A punch tool needs a column that takes 200 kN from its head to a threaded holder and returns under springs; 1,000 a year. Measure upward from the underside of a fixed support ring, which is 6.5 mm thick with a 60 mm bore, bevelled 0.5 mm at the underside, and must stop the column's return. The head's flat underside lies at 46 mm, with a lip 2 mm deep and 56 mm inside; four M4 x 20 screws at radius 18.5, at 65, 115, 245 and 295° seen from above, hold it against 6.05 kN and can only enter from below. A spring plate with a 60 mm bore surrounds the top 14 mm. The holder's 1 7/8-10 UNS thread comes in from below, up to 26.5 mm. A lock sleeve turns in the middle, with a 23.8 mm hub and, just under the head, a wheel 30 x 3.8 mm. Beside the wheel, at 180°, a latch tooth, 1.9 mm wide and 3 mm deep, moves out to radius 17.5 and 2 mm beyond.

With 200 kN in a thin threaded wall I choose 34CrNiMo6, turned, threaded, drilled, milled for the tooth's slot and heat treated, with the top face and its register ground.

The column is 59.8 mm across, loose by 0.2 mm in the support ring and the spring plate. A 76 mm flange, 5.5 mm thick, catches under the support ring. The blind thread needs a run-out, so a relief 5 mm wide and 48.5 mm across ends it. The wall there has 961 mm² and sees 208 MPa; a 1.5 mm radius eases the corner under the cap.

The cap above the thread is 14.5 mm thick up to the wheel's room. The four head screws sit in it, their heads reached through the threaded bore. At 6.05 kN each carries 1.5 kN, about 170 MPa.

The top enters the head's lip as a 55.97 mm register. The wheel has a room 30.5 mm across and 4 mm deep, with a 4 mm slot beside it for the tooth.

CAD program (build123d, mm):

```python
"""Driver: the column. Z = 0 is the underside of its flange, 5.5 mm below the support ring's underside."""

from math import cos, radians, sin
from build123d import *

CLOSE = 0.03
PLAY = 0.2
EDGE = 0.5
CLEARANCE = {3: 3.4, 4: 4.5, 12: 13}
THREAD_D = 47.625
RELIEF_W = 5
DRIVER_RELIEF_D = 48.5
RELIEF_FILLET = 1.5
SUPPORT_WEB = 6.5
PLATE_T = 10
PLATE_GAP = 29.5
DRIVER_D, DRIVER_FLANGE_D, DRIVER_FLANGE_T = 60, 76, 5.5
DRIVER_H = DRIVER_FLANGE_T + SUPPORT_WEB + PLATE_GAP + PLATE_T
DRIVER_BORE_H = 33
REGISTER_D, LIP_H = 56, 2  # a lip under the head centres it on the driver
DRIVER_SHOULDER = DRIVER_H - LIP_H - 2 * EDGE
HEAD_SCREW = 4
HEAD_SCREW_R, HEAD_SCREW_ANGLES = 18.5, (65, 115, 245, 295)
HEAD_SCREW_BORE, HEAD_SCREW_SEAT = 7.5, 37.5
HUB_D = 24
WHEEL_D = 30
WHEEL_T = 3.8
WHEEL_ROOM_D, WHEEL_ROOM_H = WHEEL_D + EDGE, WHEEL_T + PLAY
TOOTH_ROOM = 4
TOOTH_ROOM_R = 18.5
UP = (Align.CENTER, Align.CENTER, Align.MIN)
CUT = Mode.SUBTRACT


def polar(r, angles):
    return [(r * cos(radians(a)), r * sin(radians(a))) for a in angles]


def disc(d, low, high, mode=Mode.ADD):
    with Locations((0, 0, low)):
        Cylinder(d / 2, high - low, align=UP, mode=mode)


def rims(part, *circles):
    """The circular edges of those (diameter, height)."""
    return [e for e in part.edges().filter_by(GeomType.CIRCLE) for d, z in circles
            if abs(2 * e.radius - d) < 1e-3 and abs(e.arc_center.Z - z) < 1e-3]


def slot(start, end, width, mode=Mode.ADD):
    """A round-ended slot along x, from centre to centre."""
    with Locations(((start + end) / 2, 0)):
        SlotCenterToCenter(abs(end - start), width, mode=mode)


with BuildPart() as driver:
    disc(DRIVER_FLANGE_D, 0, DRIVER_FLANGE_T)
    disc(DRIVER_D - PLAY, DRIVER_FLANGE_T, DRIVER_SHOULDER)
    disc(REGISTER_D - CLOSE, DRIVER_SHOULDER, DRIVER_H)
    disc(THREAD_D, 0, DRIVER_BORE_H, CUT)
    disc(DRIVER_RELIEF_D, DRIVER_BORE_H - RELIEF_W, DRIVER_BORE_H, CUT)
    disc(WHEEL_ROOM_D, DRIVER_H - WHEEL_ROOM_H, DRIVER_H, CUT)
    Hole(HUB_D / 2)
    fillet(rims(driver, (DRIVER_D - PLAY, DRIVER_FLANGE_T), (REGISTER_D - CLOSE, DRIVER_SHOULDER)), EDGE)
    fillet(rims(driver, (DRIVER_RELIEF_D, DRIVER_BORE_H)), RELIEF_FILLET)
    chamfer(rims(driver, (DRIVER_FLANGE_D, 0), (THREAD_D, 0), (REGISTER_D - CLOSE, DRIVER_H)), EDGE)
    with Locations(*polar(HEAD_SCREW_R, HEAD_SCREW_ANGLES)):
        Hole(CLEARANCE[HEAD_SCREW] / 2)
        disc(HEAD_SCREW_BORE, 0, HEAD_SCREW_SEAT, CUT)
    with BuildSketch(Plane.XY.offset(DRIVER_H)):
        slot(0, -TOOTH_ROOM_R, TOOTH_ROOM)
    extrude(amount=-WHEEL_ROOM_H, mode=CUT)

result = driver.part
```
